Needed: the piece between the end of a ladder's base bar and the floor or wall.

- Bar: aluminium tube 50 mm high and 25 mm deep, with 2.5 mm corners. The foot goes on from the end; more than 200 mm of bar is free.
- The ladder stands at 15 to 25 degrees from upright, tilted either way, and must not rock onto an edge.
- Load: 735 N a foot in normal standing. It must grip wet floors and not mark walls.
- Leaned at 15 degrees from upright, the ladder's top feet touch the wall with their sides. A bolt head 33.3 mm to one side of the bar's middle must then stay off the wall. So must the stile's end cap of hard plastic: its corner, rounded to 2 mm, lies 30 mm to either side of the bar's middle and 20 mm beyond it toward the sole.
- It must stay on without glue or screws.
- 120,000 a year.

Grip, soft contact and a push fit all ask for an elastic material, so this is a TPE moulding. The sleeve covers 42 mm of bar with 3 mm walls. Its bore narrows to 0.8 mm less than the bar each way and stretches over it, and ten tapered ribs add grip.

The sole is an arc of 50 mm radius, 44 mm below the bar's middle. The ladder rolls on it as the lean changes, instead of tipping onto an edge. Seven tread grooves cover 22 degrees either way; at 25 degrees the foot rests just beside the last one.

The sole is 58 mm deep, wider than the sleeve, so at 15 degrees its corner meets the wall before the end cap and the bolt head. From the bar's middle the foot reaches 36.7 mm toward the wall and the cap 33.6 mm, so the foot is 3 mm ahead of the cap, and 3.8 mm ahead of the bolt head. A sole 50 mm deep would reach only 33.4 mm: the hard cap would touch first, by 0.2 mm, and could mark the wall. Foot and bar both give under load, so the 3 mm needs a test. Four cores keep the thick sole from sinking in the mould, and the webs between them carry the load to the floor. The outer two are 41 mm apart, which leaves about 5 mm of TPE on either side of each; at 37 mm there would be 7 mm outside them, which could sink.

CAD program (FreeCAD, mm):

```python
"""Foot. Its origin is the end of the bar; it is open toward +z."""

import math

import FreeCAD as App
import Part
from FreeCAD import Vector

BAR_H = 50
BAR_D = 25
BAR_R = 2.5
DRAFT = 0.5
FOOT_W, FOOT_WALL = 45, 3
SOLE_X, SOLE_W, SOLE_R = -44, 58, 50  # from the middle of the bar; the width keeps the stile's end cap off the wall
TREADS, TREAD_SPAN = 7, 44  # the ladder stands on them, leaning or as an A-frame
POCKET_PITCH, CORE_PITCH = 13, 41  # the webs between pockets and cores stand over the floor
RIB_H, RIB_R, RIB_PITCH = 1, 1.6, 14  # the foot's ribs grip the bar

spread = FOOT_W * math.tan(math.radians(DRAFT))


def rim(corners, z, grow):
    """Wire of tangent arcs (x, y, radius, start, end) and the lines between them, offset by grow.

    The arcs run counterclockwise around the wire; hollow ones have a negative radius.
    """
    arcs = []
    for x, y, r, start, end in corners:
        angles = [math.radians(a) for a in (start, (start + end) / 2, end)]
        arcs.append([Vector(x + (r + grow) * math.cos(a), y + (r + grow) * math.sin(a), z) for a in angles])
    edges = []
    for arc, following in zip(arcs, arcs[1:] + arcs[:1]):
        edges.append(Part.Arc(*arc).toShape())
        if arc[2].distanceToPoint(following[0]) > 1e-6:
            edges.append(Part.makeLine(arc[2], following[0]))
    return Part.Wire(edges)


def drafted(corners, bottom_z, bottom_grow, top_z, top_grow):
    return Part.makeLoft([rim(corners, bottom_z, bottom_grow), rim(corners, top_z, top_grow)], True, True)


def rounded(x, y, length, width, r):
    """Corners of a rounded rectangle; length and width are between the arc centres."""
    dx, dy = length / 2, width / 2
    return [
        (x + dx, y + dy, r, 0, 90),
        (x - dx, y + dy, r, 90, 180),
        (x - dx, y - dy, r, 180, 270),
        (x + dx, y - dy, r, 270, 360),
    ]


top, waist, half = BAR_H / 2 + FOOT_WALL, -BAR_H / 2, BAR_D / 2 + FOOT_WALL
edge_r = 3
slant = math.degrees(math.atan2(7, SOLE_W / 2 - half))
setback = edge_r * math.tan(math.radians(90 - slant) / 2)
sole_x = SOLE_X + SOLE_R
corner_y = SOLE_W / 2 - edge_r
corner_dx = math.sqrt((SOLE_R - edge_r) ** 2 - corner_y**2)
sole_angle = math.degrees(math.atan2(corner_y, -corner_dx))
side = [
    (top - edge_r, half - edge_r, edge_r, 0, 90),
    (waist + 2 + setback, half + edge_r, -edge_r, 90, slant),
    (waist - 5 - setback, corner_y, edge_r, slant, 90),
    (sole_x - corner_dx, corner_y, edge_r, 90, sole_angle),
]
outline = [
    *side,
    (sole_x, 0, SOLE_R, sole_angle, 360 - sole_angle),
    *[(x, -y, r, -end, -start) for x, y, r, start, end in reversed(side)],
]
part = drafted(outline, -FOOT_WALL, -spread, FOOT_W - FOOT_WALL, 0)
bottom = min(part.Faces, key=lambda face: face.CenterOfMass.z)
part = part.makeFillet(2, bottom.Edges)

# stretched by the bar
bar = drafted(
    rounded(0, 0, BAR_H - 0.8 - 2 * BAR_R, BAR_D - 0.8 - 2 * BAR_R, BAR_R),
    0,
    0,
    FOOT_W,
    spread,
)
pockets = [
    drafted(rounded(waist - 8.5, y, 10 - 2 * 2, 10 - 2 * 2, 2), 0, 0, FOOT_W, spread)
    for y in (-POCKET_PITCH / 2, POCKET_PITCH / 2)
]
cores = [
    Part.makeCone(3.3, 3.3 + spread, FOOT_W, Vector(waist - 7.5, y, 0))
    for y in (-CORE_PITCH / 2, CORE_PITCH / 2)
]
for hollow in [bar, *pockets, *cores]:
    part = part.cut(hollow)

sunk = 2 * (RIB_R - RIB_H)
rib_points = [(x, y) for x in (-RIB_PITCH, 0, RIB_PITCH) for y in (-(BAR_D + sunk) / 2, (BAR_D + sunk) / 2)]
rib_points += [(x, y) for x in (-(BAR_H + sunk) / 2, (BAR_H + sunk) / 2) for y in (-RIB_PITCH / 2, RIB_PITCH / 2)]
for x, y in rib_points:
    part = part.fuse(Part.makeCone(RIB_R, RIB_R - 0.4, FOOT_W - 10, Vector(x, y, 0)))

for i in range(TREADS):
    angle = math.radians(180 - TREAD_SPAN / 2 + i * TREAD_SPAN / (TREADS - 1))
    position = Vector(sole_x + SOLE_R * math.cos(angle), SOLE_R * math.sin(angle), -FOOT_WALL)
    part = part.cut(Part.makeCone(1.7, 0.9, FOOT_W, position))

result = part.removeSplitter()
Part.show(result)
```
